The shoulder of a robot arm needs a fixed stop for both ends of its swing. All positions are from the shoulder axis and the turret's flat face across it, with angles counted from forward through up: two elastic pads, 38 mm out from the turret and 28 mm wide, with two M5 screws 18 mm apart along the 38 mm, need radial backing faces at 249° and 292°, centred at radius 141 mm and 21 mm off the turret. The turret offers M10 threads at 257° and 270° and hardened 12 mm pins, standing 20 mm proud, at 263.5° and 281°, all at that same radius; a reducer flange fills everything inside 122 mm, and the arm sweeps past 45 mm off the face. A runaway hits either pad with up to 72 kN, and the yearly need is 400.

One solid piece between both pads passes either blow straight to the pins. I mill it from C45 flat bar as a ring segment from radius 126 to 156 mm, which clears the reducer by 4 mm. At 42 mm high it keeps 3 mm to the passing arm and gives each pad a full backing of 30 × 42 mm.

The pins take the shear, so the screws only hold the block down. Their holes press on the steel with 72,000 / (2 × 12 × 20) = 150 MPa on average, well under C45's yield. The holes are reamed and blind, 21 mm deep, which shuts the pins in.

The M10 heads sink 10 mm into counterbores of 18 mm, out of the arm's way, with 32 mm of steel left under them. Each end face has two M5 threads for its pad. The block is blackened, as plating would fill the reamed holes.

The part in FreeCAD (millimetres):

```python
"""Stop block. Y is the shoulder axis, X points forward and Z up. The turret's face lies at y = -45, and the block stands out from it toward -Y."""

import math
import FreeCAD as App
import Part
from FreeCAD import Vector

PITCH = {5: 0.8}
CLEAR = {10: 11}
WAY = {"x": Vector(1, 0, 0), "y": Vector(0, 1, 0), "z": Vector(0, 0, 1)}


def polar(r, angle, y):
    return Vector(r * math.cos(math.radians(angle)), y, r * math.sin(math.radians(angle)))


UPRIGHT = -45
STOP_R = (126, 156)
STOP_ARC = (249, 292)
STOP_H = 42
STOP_MID = sum(STOP_R) / 2
STOP_BOLTS = (257, 270)
STOP_DOWELS = (263.5, 281)  # take the blow
PAD_BOLTS = (-9, 9)


def drill(shape, mouth, way, d, depth, pitch=0):
    """Sinks a blind hole. A blind thread is drilled three pitches deeper, and ends in the drill's point."""
    core, end = (d - pitch) / 2, depth + 3 * pitch
    tool = Part.makeCylinder(d / 2, depth, mouth, way)
    if pitch:
        tool = tool.fuse(Part.makeCylinder(core, end - depth, mouth + way * depth, way))
    point = Part.makeCone(core, 0, core * math.tan(math.radians(20)), mouth + way * end, way)
    return shape.cut(tool.fuse(point).removeSplitter())


def stop_outline():
    start, end = STOP_ARC
    middle = (start + end) / 2
    inner, outer = [[polar(r, a, UPRIGHT) for a in (start, middle, end)] for r in STOP_R]
    return Part.Face(Part.Wire([
        Part.Arc(*inner).toShape(),
        Part.LineSegment(inner[2], outer[2]).toShape(),
        Part.Arc(*reversed(outer)).toShape(),
        Part.LineSegment(outer[0], inner[0]).toShape(),
    ]))


block = stop_outline().extrude(WAY["y"] * -STOP_H)

for angle in STOP_BOLTS:
    block = block.cut(Part.makeCylinder(CLEAR[10] / 2, STOP_H, polar(STOP_MID, angle, UPRIGHT - STOP_H), WAY["y"]))
    block = block.cut(Part.makeCylinder(18 / 2, 10, polar(STOP_MID, angle, UPRIGHT - STOP_H), WAY["y"]))

for angle in STOP_DOWELS:
    block = drill(block, polar(STOP_MID, angle, UPRIGHT), WAY["y"] * -1, 12, 20 + 1)

for side in (1, -1):
    angle = STOP_ARC[side > 0]
    inward = Vector(math.sin(math.radians(angle)), 0, -math.cos(math.radians(angle))) * side
    for spot in PAD_BOLTS:
        mouth = polar(STOP_MID, angle, UPRIGHT - STOP_H / 2 + spot)
        block = drill(block, mouth, inward, 5, 10 - 3.5 + 2, PITCH[5])

result = block
Part.show(result)
```
